Sixty times a year, a servo motor must be held over a robot's elbow reducer and the grease kept below it. Heights are from the reducer's mounting plane. A 186.04 mm bore ends at 24 mm in a 2 mm lead-in, its lowest 12 mm filled by the reducer's pilot. A support face lies at 135 mm, with a 192 mm hole and six M8 threads on 214 mm. The motor has a 155 mm square flange, a 130 mm pilot 3 mm high and M10 screws on a 165 mm circle, and reacts with 13 N m. Its 24 mm shaft, 50 mm long, carries an input gear whose 40 mm neck begins at 62 mm. Below, a carrier 160 mm across turns, up to 48 mm high, with gears on it up to 58 mm. Grease needs a filling point and a vent, both reachable with the motor on.

Everything here is round about one axis, and 13 N m is little, so I turn it from aluminium bar and save weight at the arm's end.

A 185.96 mm body enters the reducer's bore and stops 1 mm above its pilot. An O-ring in a 4 mm groove at 19 mm seals it. The 236 mm flange, 15 mm thick, rests on the support face and puts the motor at 150 mm.

Inside, a 172 mm room leaves 6 mm round the carrier. It ends in a web with a 50 mm hole and a 62 mm seat for a 40 × 62 × 7 lip seal on the gear's neck. Above that, a 130 mm bore centres the motor. Its M10 threads are 20 mm deep, two diameters, because the metal is soft.

Two M8 × 1 ports stand 86 mm from the axis, outside the motor's flange. 7 mm drillings lead from them into the grease room.

The part in build123d (millimetres):

```python
"""Motor adapter."""

import math
from collections import namedtuple
from build123d import *

Servo = namedtuple("Servo", "frame pilot bolts screw flange stator brake encoder shaft shaft_l rotor")
Ring = namedtuple("Ring", "bore outside width")
Groove = namedtuple("Groove", "d w")
PITCH = {2.5: 0.45, 3: 0.5, 4: 0.7, 5: 0.8, 6: 1, 8: 1.25, 10: 1.5, 12: 1.75, 16: 2}  # ISO metric coarse
CLEAR = {3: 3.4, 4: 4.5, 5: 5.5, 6: 6.6, 8: 9, 10: 11, 12: 13.5, 16: 17.5}  # ISO 273 medium
NIPPLE_PITCH = 1
NIPPLE_PORT = 8
EDGE = 0.5  # lead-in of turned edges
SLIP = 0.04  # the body is so much under 186 mm, and its bore as much over
ELBOW_SERVO = Servo(155, 130, 165, 10, 14, 176, 36, 52, 24, 50, 78)
ARM_TIP_H = 135
CYCLO_PILOT = 186
CYCLO_PILOT_H = 12
CYCLO_INPUT = 40
ADAPTER_FLANGE, ADAPTER_FLANGE_T, ADAPTER_CIRCLE, ADAPTER_ROOM, ADAPTER_THREAD = 236, 15, 214, 172, 20
ADAPTER_TOP = ARM_TIP_H + ADAPTER_FLANGE_T
WEB_Z, WEB_T, WEB_BORE = 80, 4, 50
ELBOW_SEAL = Ring(CYCLO_INPUT, 62, 7)  # DIN 3760 A
O_GROOVE = Groove(181.2, 4)
ADAPTER_RING_Z = 19
GREASE_PORT, GREASE_PORT_DEPTH = 8, ADAPTER_TOP - WEB_Z + 4  # nipple and breather; the old grease runs out below, by a plug in the reducer's carrier
LOW = (Align.CENTER, Align.CENTER, Align.MIN)
UP, DOWN = (0, 0, 1), (0, 0, -1)


def polar(r, degrees):
    return r * math.cos(math.radians(degrees)), r * math.sin(math.radians(degrees))


def circle(d, count, start=0):
    """Places on a bolt circle."""
    return [polar(d / 2, start + 360 * k / count) for k in range(count)]


def facing(point, way):
    """A place whose z axis points that way."""
    return Plane(point, z_dir=way).location


def on(points, z, way=UP):
    return [facing((x, y, z), way) for x, y in points]


def drilled(places, d, depth=None):
    with Locations(*places):
        Hole(d / 2, depth)


def tapped(places, d, depth):
    """Blind threads, with the core drilled three pitches deeper."""
    drilled(places, d, depth)
    drilled(places, core(d), depth + 3 * PITCH[d])


def core(d, pitch=None):
    return math.ceil((d - (pitch or PITCH[d])) * 10 - 1e-6) / 10


def contour(steps, inside=False):
    """The line (r, z) of turned steps (d, from, to), with every outer corner broken."""
    way, line = -1 if inside else 1, []
    for k, (d, z0, z1) in enumerate(steps):
        free = [not 0 <= j < len(steps) or way * (d - steps[j][0]) > 2 * EDGE for j in (k - 1, k + 1)]
        line += [(d / 2 - way * EDGE, z0), (d / 2, z0 + EDGE)] if free[0] else [(d / 2, z0)]
        line += [(d / 2, z1 - EDGE), (d / 2 - way * EDGE, z1)] if free[1] else [(d / 2, z1)]
    return line


def half_section(outside, bore=()):
    inner = contour(bore, True) if bore else [(0, outside[0][1])]
    closing = [(0, outside[-1][2])] if not bore else [(0, bore[-1][2]), (0, outside[-1][2])] if bore[-1][2] < outside[-1][2] else []
    if bore and closing:
        inner = inner[:-2] + [(bore[-1][0] / 2, bore[-1][2])]
    with BuildSketch(Plane.XZ) as section:
        Polygon(*contour(outside), *(inner + closing)[::-1], align=None)
    return section.sketch


def disc(d, bore=0):
    with BuildSketch() as blank:
        Circle(d / 2)
        if bore:
            Circle(bore / 2, mode=Mode.SUBTRACT)
    return blank.sketch


ADAPTER_SCREW_AT = circle(ADAPTER_CIRCLE, 6)
ELBOW_MOTOR_SCREW_AT = circle(ELBOW_SERVO.bolts, 4, 45)
GREASE_PORT_AT = circle(ADAPTER_ROOM, 2, -90)  # beside the motor's flange, down into the room over the reducer
SEAL_Z = WEB_Z + WEB_T
ADAPTER_OUTSIDE = [(CYCLO_PILOT - SLIP, CYCLO_PILOT_H + 1, ARM_TIP_H), (ADAPTER_FLANGE, ARM_TIP_H, ADAPTER_TOP)]
ADAPTER_BORE = [(ADAPTER_ROOM, CYCLO_PILOT_H + 1, WEB_Z), (WEB_BORE, WEB_Z, SEAL_Z), (ELBOW_SEAL.outside, SEAL_Z, SEAL_Z + ELBOW_SEAL.width + 1),
    (ELBOW_SERVO.pilot, SEAL_Z + ELBOW_SEAL.width + 1, ADAPTER_TOP)]


def o_ring_groove(z):
    with BuildSketch(Plane.XY.offset(z)) as groove:
        add(disc(CYCLO_PILOT + 2, O_GROOVE.d))
    return groove.sketch


with BuildPart() as adapter:
    revolve(half_section(ADAPTER_OUTSIDE, ADAPTER_BORE), Axis.Z)
    extrude(o_ring_groove(ADAPTER_RING_Z), O_GROOVE.w / 2, both=True, mode=Mode.SUBTRACT)
    drilled(on(ADAPTER_SCREW_AT, ADAPTER_TOP), CLEAR[8], ADAPTER_FLANGE_T)
    tapped(on(ELBOW_MOTOR_SCREW_AT, ADAPTER_TOP), ELBOW_SERVO.screw, ADAPTER_THREAD)
    drilled(on(GREASE_PORT_AT, ADAPTER_TOP), GREASE_PORT, NIPPLE_PORT)
    way = core(GREASE_PORT, NIPPLE_PITCH)
    drilled(on(GREASE_PORT_AT, ADAPTER_TOP), way, GREASE_PORT_DEPTH)
    with Locations(*on(GREASE_PORT_AT, ADAPTER_TOP - GREASE_PORT_DEPTH, DOWN)):
        Cone(way / 2, 0, 0.3 * way, align=LOW, mode=Mode.SUBTRACT)  # the drill's point

result = adapter.part
```
